A solar panel, a printed board 82 mm wide and 1.6 thick that weighs 0.14 kg with its fittings, lies folded against a satellite during launch, held by its hinge and by one tie 231.5 mm from the hinge axis; this part stiffens its back between the two against 42 g. Measured from the hinge axis along the panel's centre line, nuts stand at 6.3 mm, a lead's socket opens at 11, a 2 mm hole at 143.5 must stay open, and the tie's foot begins at 213.5; folded, a cover lies 4.5 mm from the board, with screw collars 7 mm wide and 3.9 high at 147 mm, 36.5 either side of the centre line. The board's back carries live tracks, the temperature runs from -40 to +60 °C in vacuum, and two are needed a year.

Live tracks rule out bare metal, so the rib is a flat bar of phenolic laminate, milled from 2 mm sheet and bonded on. It runs from 30 to 212 mm, clear of the root fittings and 1.5 mm short of the tie's foot.

At 30 mm wide it passes the screw collars with 18 mm to spare, and at 2 mm thick it leaves 2.5 mm to the cover. If the laminate is a third as stiff as the board, the section rises from 28 to about 91 mm⁴, a little over three times the bare board. How far the panel still bows at 42 g has to be tested.

It will bow far enough to strike the collars, which stand only 4.5 - 3.9 = 0.6 mm from the board. Between hinge and tie, board, cells and rib weigh about 0.41 g a millimetre, which is 0.17 N a millimetre at 42 g. With the board at 22 GPa, the panel moves about 1 mm at the collars if the tie holds it square, and 2.9 mm if it can turn there. This rib does not prevent that, so the board's designer is asked to keep the tracks out of a circle 10 mm wide opposite each collar, centred 147 mm from the hinge axis and 36.5 either side of the centre line. The collars then meet bare board and serve as stops. Between the circles 2 × 36.5 - 10 = 63 mm stays free for the tracks, and the rib passes each circle with 36.5 - 5 - 15 = 16.5 mm to spare.

The 2 mm hole continues the one in the board.

The part in CadQuery (millimetres):

```python
"""Narrow rib."""

import cadquery as cq

SMALL_D = 2
GAP_Y = 143.5
RIB = 2
RIB_ROUND = 3.2
NARROW_RIB = (30, (30, 212))

width, (y_min, y_max) = NARROW_RIB

result = (
    cq.Workplane("XY")
    .center(0, (y_min + y_max) / 2)
    .rect(width, y_max - y_min)
    .extrude(RIB)
    .edges("|Z")
    .fillet(RIB_ROUND)
    .cut(cq.Workplane("XY").center(0, GAP_Y).circle(SMALL_D / 2).extrude(RIB))
)
```
